The back of a toy dog's head closes against the face and carries the neck, jaw and ears. Coordinates: x aft, y sideways, z up, mm.

- Face: the joint is a plane rising aft at 45° through S (x −14.5, z 186); the face's edge in it is 80 wide, from 20 below S to 47 above, and the skull's shell 74 wide, from 42 below S to 43.5 above. Bosses for 2.6 screws, 5.5 across and standing 1 mm through the joint, lie along it at 10 (y ±23) and 31 (y ±13) above S.
- Neck: below a level plane at z 146.5; 2.3 screws at x −16, y ±12.6; a 12.7 mm lead plug passes between them.
- Jaw: axis x −15, z 169; bosses of radius 10.5 outside y ±30.3, on arms whose undersides lie at z 171.5 when shut, opening 10°. Each turns on a bush with a 4.5 mm square end, 1.6 long, and a 2.3 screw.
- Ears: axis x −1.5, z 199; 10 mm stubs, y 33–39.3, inner flanges of 15, lugs to radius 6.9, 24° wide, swinging ±20°; half lies in the face.

A child pulls the chin down with 30 N, 72 ahead of the jaw axis. 100,000 a year; our moulds take two slides.

The skull is drawn square to the 45° joint, back and down, so its rim, its screw wells and its halves of the ear bearings all open along the draw. It is an ABS moulding with 1.8 mm walls, and the two permitted slides form the jaw's recesses at the sides.

A flat floor at z 146.5 takes the neck. The holes through it are slots along the draw, wide enough for upright screws and for the lead's plug.

Each jaw recess clears the boss by 0.4 mm, and its lower edge stops the jaw at 10°. The chin's lever is 72 mm and the edge's about 16, so 30 N becomes 135 N on the two edges; this needs a test. Square sockets keep the bushes from turning, and bosses behind them take the screws.

The ear bearings have 10.3 mm bores, with notches that let the lugs swing 20° each way. Four wells at the back hide the screws to the face, and a flange reaches 2 to 3 mm out to the face's edge and stiffens the joint.

The model, in CadQuery:

```python
"""Skull."""

import math
import cadquery as cq

DRAFT = 1
WALL = 1.8                                  # of the head
SMALL, LARGE = 2.3, 2.6                     # self-tapping screws
PILOT = {SMALL: 1.8, LARGE: 2.05}
SCREW_HEAD = {SMALL: 4.4, LARGE: 4.9}
NEST, WELL_FLOOR = 1, 2.8                   # a boss nests in its well's tube; the head bears this far behind the seam
NECK_X = -16
JAW_PIVOT, JAW_RANGE = (-15, 169), 10
EAR_PIVOT, EAR_RANGE = (-1.5, 199), 20
LUG, TWO_LUGS = 12, (0, 180)                # half the angle of a stop lug, and where a pair of them stands


def polar(at, radius, degrees):
    return at[0] + radius * math.cos(math.radians(degrees)), at[1] + radius * math.sin(math.radians(degrees))


HEAD = [(-92.5, 4, 187, 196, 2.2, 191), (-92, 10, 178, 202, 2.5, 190), (-90, 15, 168, 206, 2.8, 187),
        (-86, 18.5, 158, 208.8, 2.9, 182), (-76, 22.5, 149, 211.3, 2.7, 177), (-64, 27.5, 143, 214.3, 2.3, 175),
        (-52, 32.5, 138, 223, 2.2, 174), (-36, 37.5, 132, 231, 2.3, 174), (-18, 40, 130, 233.3, 2.4, 174),
        (0, 39.3, 130, 230, 2.4, 174), (14, 35.5, 130, 222.5, 2.35, 174), (26, 30, 130, 212, 2.3, 174),
        (34, 25, 130, 204, 2.3, 174)]      # x, half width, bottom, top, fullness, widest line
SKULL_AT = (-14.5, 186)                     # the seam between face and skull runs through here at 45 degrees
SKULL = [(-3, 37, -42, 43.5, 2.3), (10, 36.4, -41.5, 42.3, 2.3), (20, 33.7, -39, 38.3, 2.3), (30, 28, -32, 31, 2.2),
         (38, 18.5, -21.5, 20.5, 2.1), (41.5, 9.5, -11, 10.5, 2), (42.5, 3, -3, 3, 2)]      # depth behind the seam, half width, throat, back, fullness
SKULL_FLOOR, JAW_POCKET_Y = 146.5, 30.3
HEAD_SCREWS = [(10, -23), (10, 23), (31, -13), (31, 13)]
NECK_SCREWS, NECK_WAY = [(NECK_X, y) for y in (-12.6, 12.6)], 13      # the way passes the head's plug
JAW_ARM = 171.5
JAW_BOSS_R = 10.5
JAW_KEY, JAW_KEY_L = 4.5, 1.6               # the bush's square end, sunk in the skull, so that the jaw can't turn its screw
EAR_STUB_R, EAR_BEARING, EAR_FLANGE = 5, (33, 39.3), (2.5, 2)
SEAM = cq.Plane(origin=(SKULL_AT[0], 0, SKULL_AT[1]), xDir=(1, 0, 1), normal=(-1, 0, 1))       # face above, skull below
FORWARD_UP = SEAM.zDir
BEHIND = cq.Plane(origin=SEAM.origin, xDir=SEAM.xDir, normal=-FORWARD_UP)      # the seam, seen from the face


def tan(degrees):
    return math.tan(math.radians(degrees))


def post(on, at, d, z0, z1, draft=DRAFT):
    """A boss or a core pin: d across at z0, narrowing toward z1 (widening, with a negative draft)."""
    h = z1 - z0
    return cq.Workplane(obj=cq.Solid.makeCone(d / 2, d / 2 - h * tan(draft), h, on.toWorldCoords((*at, z0)), on.zDir))


def prism(on, x0, x1, y0, y1, z0, z1, draft=DRAFT):
    """A rectangular block, at its size at z0 and drafted toward z1."""
    wide, deep, by = abs(x1 - x0), abs(y1 - y0), abs(z1 - z0) * tan(draft)
    return (cq.Workplane(on).workplane(offset=z0).center((x0 + x1) / 2, (y0 + y1) / 2).rect(wide, deep)
            .workplane(offset=z1 - z0).rect(wide - 2 * by, deep - 2 * by).loft(ruled=True))


def turned(points, sweep=360):
    """A profile of (radius, z) turned about Z; a part turn lies evenly about +X."""
    piece = cq.Workplane("XZ").polyline(points).close().revolve(sweep, (0, 0, 0), (0, 1, 0))
    return piece.rotate((0, 0, 0), (0, 0, 1), -sweep / 2) if sweep < 360 else piece


def sector(r0, r1, z0, z1, half):
    return turned([(r0, z0), (r1, z0), (r1, z1), (r0, z1)], 2 * half)


def section(x, y0, y1, z0, z1, n, mid):
    """The outline across X at x: y0 to y1 wide at height mid, z0 to z1 high; n: 2 an ellipse, 3 full."""
    y, wide, edges = (y0 + y1) / 2, (y1 - y0) / 2, []
    for high in (z1 - mid, z0 - mid):
        turns = [k * math.pi / 200 for k in range(201)]
        rise = [abs(math.sin(t)) ** (2 / n) if 0 < k < 200 else 0 for k, t in enumerate(turns)]
        fine = [(x, y + wide * math.copysign(abs(math.cos(t)) ** (2 / n), math.cos(t)), mid + high * r)
                for t, r in zip(turns, rise)]
        run = [0]
        for a, b in zip(fine, fine[1:]):
            run.append(run[-1] + math.dist(a, b))
        points = [cq.Vector(fine[0])]
        for k in range(1, 12):
            s = run[-1] * k / 12
            i = sum(u <= s for u in run) - 1
            a, b = cq.Vector(fine[i]), cq.Vector(fine[i + 1])
            points.append(a + (b - a) * ((s - run[i]) / (run[i + 1] - run[i])))
        points.append(cq.Vector(fine[-1]))
        ways = [cq.Vector(0, 0, way * high).normalized() * (run[-1] / 12) for way in (1, -1)]
        edges.append(cq.Edge.makeSpline(points, ways, parameters=list(range(13)), scale=False))
    return cq.Wire.assembleEdges(edges)


def even(rows, count):
    """Rows at even steps, on curves that pass through the given ones and never overshoot them."""
    steps = [math.hypot(b[0] - a[0], max(abs(v - u) for u, v in zip(a[1:5], b[1:5]))) for a, b in zip(rows, rows[1:])]
    rates = [[(v - u) / h for u, v in zip(a, b)] for a, b, h in zip(rows, rows[1:], steps)]
    slopes = [rates[0], *([2 * p * q / (p + q) if p * q > 0 else 0 for p, q in zip(a, b)] for a, b in zip(rates, rates[1:])), rates[-1]]
    out = []
    for i in range(count):
        s, k = i * sum(steps) / (count - 1), 0
        while k < len(steps) - 1 and s > steps[k]:
            s, k = s - steps[k], k + 1
        t, h = s / steps[k], steps[k]
        out.append([(1 + 2 * t) * (1 - t) ** 2 * a + t * (1 - t) ** 2 * h * p + t * t * (3 - 2 * t) * b + t * t * (t - 1) * h * q
                    for a, b, p, q in zip(rows[k], rows[k + 1], slopes[k], slopes[k + 1])])
    return out


def laid(rows, wall, count):
    """Even rows (x, y0, y1, z0, z1, n, mid) of the surface that lies wall inside the given one."""
    if not wall:
        return even(rows, count)
    fine, sides = even(rows, 4 * count), []
    for i in range(1, 5):
        line = []
        for k, r in enumerate(fine):
            a, b = fine[max(k - 1, 0)], fine[min(k + 1, len(fine) - 1)]
            slope, by = math.atan2(b[i] - a[i], b[0] - a[0]), wall if i % 2 else -wall
            x = r[0] - by * math.sin(slope)
            if not line or x > line[-1][0] + 1e-4:
                line.append((x, r[i] + by * math.cos(slope)))
        sides.append(line)
    x0, x1 = fine[0][0], fine[-1][0]
    start, end = max(x0 + wall, *(s[0][0] for s in sides)), min(x1 - wall, *(s[-1][0] for s in sides))
    out = []
    for r in fine:
        x, row = start + (r[0] - x0) * (end - start) / (x1 - x0), []
        for line in sides:
            k = min(max(sum(p[0] < x for p in line), 1), len(line) - 1)
            (xa, a), (xb, b) = line[k - 1], line[k]
            row.append(a + (b - a) * (x - xa) / (xb - xa))
        if row[1] - row[0] > 1 and row[3] - row[2] > 0.6:
            out.append((x, *row, *r[5:]))
    return even(out, count)


def body(rows, wall, count):
    """A smooth solid along X through the rows, or the one that lies wall inside it."""
    return cq.Solid.makeLoft([section(*r) for r in laid(rows, wall, count)])


def well_hole(screw):
    """The nest for the boss, the hole for the screw, and the well in which its head lies."""
    nest, clear, head = 1.05 * screw + 0.12, screw / 2 + 0.15, (SCREW_HEAD[screw] + 0.3) / 2
    return turned([(0, -0.1), (nest + 0.4, -0.1), (nest, 0.3), (nest, NEST), (clear, NEST), (clear, WELL_FLOOR),
                   (head, WELL_FLOOR), (head + (60 - WELL_FLOOR) * tan(DRAFT), 60), (0, 60)])


def head_body(wall):
    return cq.Workplane(obj=body([(x, -w, w, z0, z1, n, mid) for x, w, z0, z1, n, mid in HEAD], wall, 32))


def slanted_hole(at, d, through):
    """Clears an upright peg or screw, but is drawn along the head's parting direction."""
    slot = cq.Workplane(origin=at).slot2D(d + through, d).val()
    up, down = (cq.Solid.extrudeLinear(slot, [], FORWARD_UP * way) for way in (through + 1.5, -through - 1.5))
    return cq.Workplane(obj=up).union(cq.Workplane(obj=down))


def ear_axis(side):
    """Z is the distance from the middle; X lies along the seam."""
    return cq.Plane(origin=(EAR_PIVOT[0], 0, EAR_PIVOT[1]), xDir=SEAM.xDir, normal=(0, side, 0))


def ear_bearing(side):
    """The room for an ear's stub, its flange and its stop lugs."""
    y, r, flange = EAR_BEARING[0], EAR_STUB_R, EAR_STUB_R + EAR_FLANGE[0] + 0.3
    room = turned([(0, y - 5), (flange, y - 5), (flange, y), (r + 0.15, y), (r + 0.15, 50), (0, 50)])
    for a in TWO_LUGS:
        room = room.union(sector(r - 1, r + 2.2, y - 1, 50, EAR_RANGE + LUG).rotate((0, 0, 0), (0, 0, 1), a))
    return cq.Workplane(obj=room.val().moved(cq.Location(ear_axis(side))))


def ear_seat(side):
    """An ear's bearing, half on the face and half on the skull."""
    return post(ear_axis(side), (0, 0), 2 * EAR_STUB_R + 8.5, EAR_BEARING[0] - 4, EAR_BEARING[1], 2)


def skull_body(wall):
    rows = [(d, -w, w, v0, v1, n, 0) for d, w, v0, v1, n in SKULL]
    frame = cq.Plane(origin=SEAM.origin, xDir=-FORWARD_UP, normal=SEAM.xDir)
    return cq.Workplane(obj=body([(-6, *rows[0][1:]), *rows[1:]], wall, 20).moved(cq.Location(frame)))


def below(z):
    return cq.Workplane(origin=(0, 0, 100)).box(200, 120, z - 100, centered=(True, True, False))


def jaw_pocket(side):
    """The recess for a boss and arm of the jaw, open toward the face; the open jaw rests on its lower edge."""
    r, lift = JAW_BOSS_R + 0.4, JAW_ARM - JAW_PIVOT[1]
    low, high, turn = polar(JAW_PIVOT, r, 225), polar(JAW_PIVOT, r, 45), math.radians(45 + JAW_RANGE)
    rest = polar(low, (lift + r * math.cos(turn)) / math.sin(turn), 135)
    return (cq.Workplane("XZ").workplane(offset=-side * JAW_POCKET_Y)
            .moveTo(*low).threePointArc(polar(JAW_PIVOT, r, -45), high)
            .lineTo(*polar(high, 30, 135)).lineTo(*polar(rest, 20, 180 + JAW_RANGE)).lineTo(*rest).close()
            .extrude(-side * 20))


def key_outline(width):
    return cq.Sketch().rect(width, width, angle=45).vertices().fillet(0.6)


def jaw_pilot(side):
    """The hole for the jaw's screw, and the socket for the bush's square end."""
    on = cq.Plane(origin=(JAW_PIVOT[0], 0, JAW_PIVOT[1]), xDir=(1, 0, 0), normal=(0, side, 0))
    foot, width = JAW_POCKET_Y - JAW_KEY_L, JAW_KEY + 2 * 0.07
    h = 40 - foot
    socket = (cq.Workplane(on).workplane(offset=foot)
              .placeSketch(key_outline(width), key_outline(width + 2 * h * tan(DRAFT)).moved(cq.Location((0, 0, h))))
              .loft(ruled=True))
    return post(on, (0, 0), PILOT[SMALL] - 0.15, 23, 40, -0.8).union(socket)


def skull_room(wall):
    room = skull_body(wall).cut(below(SKULL_FLOOR + wall))
    for side in (-1, 1):
        room = room.cut(prism(SEAM, -60, wall - 1.5, side * (JAW_POCKET_Y - wall), side * 60, 10, -60, -0.6))
    return room


floor, skin = SKULL_FLOOR, skull_body(1)
pivot = SEAM.toLocalCoords(cq.Vector(JAW_PIVOT[0], 0, JAW_PIVOT[1]))

skull = skull_body(0).cut(below(floor))
skull = skull.union(prism(SEAM, -2, 60, -60, 60, -WALL, 1, 0).intersect(head_body(0.5)))      # the flange that meets the face
for side in (-1, 1):
    skull = skull.union(ear_seat(side))
for side in (-1, 1):
    skull = skull.cut(jaw_pocket(side))
skull = skull.cut(skull_room(WALL))
skull = skull.cut(cq.Workplane(SEAM).rect(180, 180).extrude(50))

for at in HEAD_SCREWS:
    skull = skull.union(post(BEHIND, at, SCREW_HEAD[LARGE] + 2.6, 0, 50, -DRAFT).intersect(skin))
for half, y in ((2.2, 24), (3.7, JAW_POCKET_Y - JAW_KEY_L - 1.2)):      # the bosses for the jaw's screws and for its bushes' ends
    for side in (-1, 1):
        boss = prism(SEAM, pivot.x - half, pivot.x + half, side * y, side * (JAW_POCKET_Y - 0.8), pivot.z + half + 0.2, -45, -DRAFT)
        skull = skull.union(boss.intersect(skin))

well = well_hole(LARGE).val()
skull = skull.cut(cq.Workplane(BEHIND).pushPoints(HEAD_SCREWS).eachpoint(lambda loc: well.moved(loc), True))
for side in (-1, 1):
    skull = skull.cut(ear_bearing(side)).cut(jaw_pilot(side))
for at in NECK_SCREWS:
    skull = skull.cut(slanted_hole((*at, floor + WALL / 2), SMALL + 0.3, WALL))
skull = skull.cut(slanted_hole((NECK_X, 0, floor + WALL / 2), NECK_WAY, WALL))

result = skull
```
